We need the conductor that takes 20 A from the top of a bare power chip to a copper pad beside it. Each relay has two such chips, so plan for 200,000 a year.

Take the chip's centre as x = y = 0 and the top of the copper pads as z = 0.

- The chip is 7 mm in x, 9 mm in y, and its solderable top is at z = 0.25 mm.
- The copper under it is at drain potential and ends at x = 4.1 mm. Do not touch it.
- The target pad starts at x = 11.6 mm. A terminal's foot occupies it from x = 14.6 mm.
- The gate's connection leaves the chip at y = 3.2 to 4.0 mm. Its pad covers x = 5.1 to 10.6 mm and y = 2.2 to 5.0 mm.
- Soft gel, level at z = 2.17 mm, must bury the conductor.

Both ends are reflow soldered. The chip may reach 125 °C and cycles with the load, so the conductor must not pull hard on it.

This is a bridge stamped from 0.5 mm copper strip, 6 mm wide. Its 3 mm² carries 20 A at 6.7 A/mm². Over the 10 mm between the feet it loses about 0.0175 × 0.010 / 3 × 20² = 0.02 W, so more copper would gain little. Thin strip also spares the chip: bending stiffness goes with the cube of thickness, and 1 mm strip would be eight times as stiff.

The width runs from y = −4 to 2 mm. That stays on the chip and leaves 1.2 mm to the gate's connection.

Between the feet the underside rises to 1.2 mm, clear of the drain copper under it and the gate pad beside it. The top is then at 1.7 mm, under almost 0.5 mm of gel. The arch also gives the link some freedom to flex as it heats.

The foot on the pad ends at x = 14.2 mm, 0.4 mm short of the terminal. All four bends are 45° with a 0.6 mm inside radius, more than the strip's thickness.

CAD program (OpenSCAD, mm):

```openscad
// Source link, drawn along y, towards the target pad.
// y = 0 here is x = 4.7 mm in the brief, and x = 0 here, the middle of the width, is y = -1 mm there.
// z = 0 is the top of the copper pads in both.

$fn = 96;

DIE_T = 0.25;
LINK_W = 6;
LINK_T = 0.5;
LINK_R = 0.6;
ARCH = 1.2;
LINK_PATH = [for (p = [[-7.5, DIE_T], [-2, DIE_T], [-1.05, ARCH],
                       [5.9, ARCH], [7.1, 0], [9.5, 0]])
             p + [0, LINK_T / 2]];

function heading(p, q) = atan2(q[1] - p[1], q[0] - p[0]);
function normal(a) = [-sin(a), cos(a)];

// Arc round corner p, from heading a to heading b, at distance d left of the middle line
function bend(p, a, b, radius, d) =
    let (s = sign(b - a),
         centre = p + s * radius / cos((b - a) / 2) * normal((a + b) / 2),
         steps = ceil($fn * abs(b - a) / 360))
    [for (i = [0 : steps]) centre + (d - s * radius) * normal(a + (b - a) * i / steps)];

// One side of the strip, at distance d left of the middle line
function side(path, radius, d) =
    let (n = len(path))
    concat(
        [path[0] + d * normal(heading(path[0], path[1]))],
        [for (i = [1 : n - 2])
            each bend(path[i], heading(path[i - 1], path[i]),
                      heading(path[i], path[i + 1]), radius, d)],
        [path[n - 1] + d * normal(heading(path[n - 2], path[n - 1]))]
    );

function reverse(points) = [for (i = [len(points) - 1 : -1 : 0]) points[i]];

module strip(path, width, thick, radius) {
    middle_r = radius + thick / 2;
    rotate([90, 0, 90])
        linear_extrude(width, center = true)
            polygon(concat(side(path, middle_r, -thick / 2),
                           reverse(side(path, middle_r, thick / 2))));
}

strip(LINK_PATH, LINK_W, LINK_T, LINK_R);
```
